This is the floor and both end walls of the wire feeder's case on a welding robot. A back panel is welded to it and a door closes against it.

Origin: underside of the floor, centre line, outside of the front wall; x to the rear. The rear wall's outside is at x = 281. Back and door have inside faces at y = ±88.5 and 226 up, with 45 degree bevels of 25 at the top edges.

Floor holes, (x, y):
- M6: (13, ±42), (41, ±42)
- feed drive, M5: (115 and 205, −26 and 36)
- gas valve, M4: (63 and 97, −58)
- door catch, M3: (113 and 161, −79)
- cable way, 70 × 44, centred on (57, 0)

Front wall: 36 hole for the torch lead, 83 up. Rear wall: 12.5 hole for the wire conduit, 73 up.

An aluminium plate under the floor carries the 2 kg drive. Spatter outside; 400 a year.

Floor and walls come from one blank, bent up twice, so the only welding left is along the back panel. I use DC01 sheet, 1.52 mm thick: it bends cleanly to a 2 mm inside radius and welds well. The plate underneath carries the drive, so the floor needs no more thickness.

The end walls are cut to the inside shape of back and door, 177 wide and 226 high with bevelled top corners. Both panels then lie on the walls' edges, which hold the case square and give the weld its seam.

All holes are laser cut in the flat, those for screws as clearance holes: 6.6, 5.5, 4.5 and 3.4 mm. Threads in such thin sheet would have three turns at most, so the screws find theirs in the parts above or below it instead. The cable way has 15 mm corner radii, so that rubber edging can follow it. Powder coating comes after welding.

The part in FreeCAD (millimetres):

```python
"""Feeder tray. It is drawn from the axis of the robot's elbow, not from the brief's origin: the front wall's outside lies at x = 55 and the floor's underside at z = 130.35."""

import math
import FreeCAD as App
import Part
from FreeCAD import Vector

CLEARANCE = {3: 3.4, 4: 4.5, 5: 5.5, 6: 6.6, 8: 9, 10: 11, 12: 13.5}

CONDUIT_HOLE = 12.5
SHELF_Z = (74, 88)
FEEDER_X, FEEDER_Y, FEEDER_TOP, FEEDER_BEVEL, FEEDER_T, FEEDER_BEND = (55, 336), 90, 358, 26, 1.52, 2
RAIL = (128, 20, 34)
RAIL_Y = 42
RAIL_Z = SHELF_Z[1] + 2
SOLE_T = 6.35
FEEDER_Z = RAIL_Z + RAIL[2] + SOLE_T
FEEDER_HOLES = [(x, y) for x in (68, 96) for y in (-RAIL_Y, RAIL_Y)]
FEEDER_SCREWS = (6, FEEDER_HOLES)  # size, places
FEEDER_PORT = (112, 0, 70, 44)  # cable way through sole and floor: x, y, length, width
WIRE_Z, DRIVE_X = 203, 215
OUTLET_Z, OUTLET_HOLE = WIRE_Z + 10, 36
DRIVE_HOLES = [(x, y) for x in (-45, 45) for y in (-26, 36)]
DRIVE_SCREWS = (5, [(DRIVE_X + x, y) for x, y in DRIVE_HOLES])
VALVE_AT = (135, -58)
VALVE_SCREWS = (4, [(VALVE_AT[0] + x, VALVE_AT[1]) for x in (-17, 17)])
LATCH_X = 192
CATCH = (60, 18, 17)
CATCH_SLOTS = 48
CATCH_PROUD = 0.8
CATCH_AT = (LATCH_X, FEEDER_T - FEEDER_Y)
CATCH_SCREWS = (3, [(CATCH_AT[0] + s * CATCH_SLOTS / 2, CATCH_AT[1] + (CATCH[1] + CATCH_PROUD) / 2) for s in (-1, 1)])


def joined(arcs):
    """A face from (start, middle, end) arcs or single corners, with lines between them."""
    edges = []
    for this, then in zip(arcs, arcs[1:] + arcs[:1]):
        if len(this) == 3:
            edges.append(Part.Arc(*this).toShape())
        if (this[-1] - then[0]).Length > 1e-6:
            edges.append(Part.LineSegment(this[-1], then[0]).toShape())
    return Part.Face(Part.Wire(edges))


def rounded(corners):
    """A flat polygon of (x, y, z) or (x, y, z, radius) corners."""
    points, arcs = [Vector(*c[:3]) for c in corners], []
    for k, corner in enumerate(corners):
        p, r = points[k], corner[3] if len(corner) > 3 else 0
        if not r:
            arcs.append((p,))
            continue
        a, b = (points[k - 1] - p).normalize(), (points[(k + 1) % len(points)] - p).normalize()
        half = a.getAngle(b) / 2
        arcs.append((p + a * (r / math.tan(half)), p + (a + b).normalize() * (r / math.sin(half) - r), p + b * (r / math.tan(half))))
    return joined(arcs)


def window(x, y, z, length, width, r=1):
    dx, dy = length / 2, width / 2
    return rounded([(x - dx, y - dy, z, r), (x + dx, y - dy, z, r), (x + dx, y + dy, z, r), (x - dx, y + dy, z, r)])


TRAY_HOLES = [(CLEARANCE[size], places) for size, places in (FEEDER_SCREWS, DRIVE_SCREWS, VALVE_SCREWS, CATCH_SCREWS)]
TRAY_Y, TRAY_TOP = FEEDER_Y - FEEDER_T, FEEDER_TOP - FEEDER_T
TRAY_BEVEL = FEEDER_BEVEL - FEEDER_T * (2 - math.sqrt(2))
TRAY_PORTS = [(OUTLET_HOLE, OUTLET_Z), (CONDUIT_HOLE, WIRE_Z)]  # front and rear wall: diameter, height

(x0, x1), r, t = FEEDER_X, FEEDER_BEND, FEEDER_T

# Section of the bent sheet
section = rounded([
    (x0, -FEEDER_Y, FEEDER_TOP),
    (x0, -FEEDER_Y, FEEDER_Z, r + t),
    (x1, -FEEDER_Y, FEEDER_Z, r + t),
    (x1, -FEEDER_Y, FEEDER_TOP),
    (x1 - t, -FEEDER_Y, FEEDER_TOP),
    (x1 - t, -FEEDER_Y, FEEDER_Z + t, r),
    (x0 + t, -FEEDER_Y, FEEDER_Z + t, r),
    (x0 + t, -FEEDER_Y, FEEDER_TOP),
])

# Outline of the front and rear walls
gable = rounded([
    (x0 - 1, -TRAY_Y, 0),
    (x0 - 1, TRAY_Y, 0),
    (x0 - 1, TRAY_Y, TRAY_TOP - TRAY_BEVEL, r),
    (x0 - 1, TRAY_Y - TRAY_BEVEL, TRAY_TOP, r),
    (x0 - 1, TRAY_BEVEL - TRAY_Y, TRAY_TOP, r),
    (x0 - 1, -TRAY_Y, TRAY_TOP - TRAY_BEVEL, r),
])

tray = section.extrude(Vector(0, 2 * FEEDER_Y, 0))
tray = tray.common(gable.extrude(Vector(x1 - x0 + 2, 0, 0)))

holes = [Part.makeCylinder(d / 2, 4, Vector(x, y, FEEDER_Z - 1)) for d, places in TRAY_HOLES for x, y in places]
port_x, port_y, port_length, port_width = FEEDER_PORT
holes.append(window(port_x, port_y, FEEDER_Z - 1, port_length, port_width, 15).extrude(Vector(0, 0, 4)))
holes += [Part.makeCylinder(d / 2, 6, Vector(x - 3, 0, z), Vector(1, 0, 0)) for x, (d, z) in zip(FEEDER_X, TRAY_PORTS)]
tray = tray.cut(holes)

result = tray
Part.show(result)
```
